Holds two position switches beside a moving nut at the rear of a gripper cylinder. Datum: middle of the cylinder's rear face, x forward, z across the width.
- Cover plate ends at x = -2.5, with a tongue 16.96 mm wide in z that stands 1 mm further back. M3 threads in the cylinder at (y, z) = (-6.5, ±14).
- Nut: 14 mm across, moving between x = -16.5 and -3.5. Its lock screw is reached from +y.
- Switches: 6 × 6 × 20 mm plus a 4 mm rear plug, sensing sideways 3 mm behind the tip, at x = -8.7 ("open", z > 0) and x = -16 ("shut", z < 0). The cable's coupling nut screws over the plug. Gap to the nut 0.5 mm. Each must slide along x to be set, then be held.
- A protective cap, 20.4 × 36.4 mm inside at its floor, bears at x = -28.5, with M3 screws at (6.2, 4.1) and (-6.2, -4.1). It must go on one way round only; a slot, 2.4 mm wide at the rear and 3.1 mm at the front, runs the length of its +y wall at z = 0.
- A 3 mm hex key comes in along the axis.
- 1,000 a year.

The 0.5 mm gap decides the design: both switches must stand true to the nut. One block of aluminium 6061 bridges it, 20 × 36 mm, and a 17 mm window fits over the cover's tongue. Window and switch seats are milled in one set-up, so their errors do not add.

Each switch lies in a channel 6.2 mm wide, open toward +y, whose inner wall is 7.5 mm from the axis. It slides along that wall, and an M3 screw from the narrow side presses it there. Metal in front of the rear switch's face would trip it, so a pocket 3 mm deep clears the wall round its sensing point.

Long M3 screws sink 4.5 mm into the rear face and pass through to the cylinder. A 4.5 mm hole on the axis admits the hex key. A 2 mm hole in the +y face takes a pin that keys the cap.

The part in CadQuery (millimetres):

```python
"""Switch holder. A bridge over the stop nut, with a channel for each switch. Origin: in the plane of the body's rear face."""

import cadquery as cq

EDGE = 1  # chamfer of the long edges
PITCH = {3: 0.5, 4: 0.7, 5: 0.8, 6: 1.0}  # ISO metric coarse threads
MOUTH = 0.5  # a countersink is so much wider than its hole
PLAY = 0.1
M3, M3_CLEAR, M3_SEAT = 3, 3.4, 5.8  # the small screws, their clearance hole and counterbore
HOLDER_SCREWS = [(-6.5, 14), (-6.5, -14)]  # y, z
COVER_T = 2.5
NUT_D = 14
HOLDER_END, HOLDER_W, HOLDER_T, HOLDER_BREAK = 28.5, 36, 20, 0.4
HOLDER_SEAT = 4.5
WINDOW_W, WINDOW_END, WINDOW_R = 17, 17.5, 3.2
SWITCH_W = 6
SWITCH_GAP = 0.5
COUPLING_D, COUPLING_DEPTH = 7.2, 3.5  # room for the coupling nut of the "open" switch's cable
EYE_ROOM_X, EYE_ROOM, EYE_ROOM_R = -20.5, 3, 2.7  # no metal lies before the "shut" switch's sensing face
SET_X = -23
KEY_WAY = 4.5  # for the key that holds the rod
KEY_X = -19.5
KEY_D = 2
KEY_IN = 4.6
CAP_SCREWS = [(6.2, 4.1), (-6.2, -4.1)]  # y, z
CAP_TAP = 7
SEAT_Z = NUT_D / 2 + SWITCH_GAP
SWITCH_Z, CHANNEL_Z = SEAT_Z + SWITCH_W / 2, SEAT_Z + SWITCH_W + 2 * PLAY

window = (
    cq.Workplane("XY")
    .box(WINDOW_END, 2 * HOLDER_T, WINDOW_W, centered=(False, True, True))
    .edges("|Y and <X")
    .fillet(WINDOW_R)
    .translate((-WINDOW_END, 0, 0))
)
channel = cq.Workplane("XY", origin=(-HOLDER_END / 2, -SWITCH_W / 2, SEAT_Z)).box(
    2 * HOLDER_END, HOLDER_T, CHANNEL_Z - SEAT_Z, centered=(True, False, False)
)
eye_x, eye_z = -WINDOW_END + 2 * EYE_ROOM_R, -CHANNEL_Z + SWITCH_GAP
eye_relief = (
    cq.Workplane("XY")
    .box(eye_x - EYE_ROOM_X, HOLDER_T, EYE_ROOM - SEAT_Z - eye_z, centered=False)
    .edges("|Y")
    .fillet(EYE_ROOM_R)
    .translate((EYE_ROOM_X, -SWITCH_W / 2, eye_z))
)

holder = (
    cq.Workplane("YZ", origin=(-HOLDER_END, 0, 0))
    .rect(HOLDER_T, HOLDER_W)
    .extrude(HOLDER_END - COVER_T)
    .edges("|X")
    .chamfer(EDGE)
    .faces("<X")
    .chamfer(HOLDER_BREAK)
    .cut(window)
    .cut(channel)
    .cut(channel.mirror("XY"))
    .cut(eye_relief)
)

for side in (-1, 1):
    face = cq.Plane(origin=(SET_X, 0, side * HOLDER_W / 2), xDir=(1, 0, 0), normal=(0, 0, side))
    holder = (
        holder.copyWorkplane(cq.Workplane(face))
        .pushPoints([(0, 0)])
        .cskHole(M3, M3 + MOUTH, 90, HOLDER_W / 2 - CHANNEL_Z)
    )

holder = (
    holder.copyWorkplane(cq.Workplane("ZX", origin=(KEY_X, HOLDER_T / 2, 0)))
    .pushPoints([(0, 0)])
    .cskHole(KEY_D, KEY_D + MOUTH, 90, KEY_IN)
)

# the end face: its local axes are z, y
cap_screws = [(z, y) for y, z in CAP_SCREWS]
holder = (
    holder.copyWorkplane(cq.Workplane("ZY", origin=(-HOLDER_END, 0, 0)))
    .pushPoints([(z, y) for y, z in HOLDER_SCREWS])
    .cboreHole(M3_CLEAR, M3_SEAT, HOLDER_SEAT)
    # blind threads with their core holes
    .pushPoints(cap_screws)
    .cskHole(M3, M3 + MOUTH, 90, CAP_TAP)
    .pushPoints(cap_screws)
    .hole(M3 - PITCH[M3], CAP_TAP + 2.5 * PITCH[M3])
    .pushPoints([(SWITCH_Z, 0)])
    .hole(COUPLING_D, COUPLING_DEPTH)
    .pushPoints([(0, 0)])
    .cskHole(KEY_WAY, KEY_WAY + MOUTH, 90)
)

result = holder
```
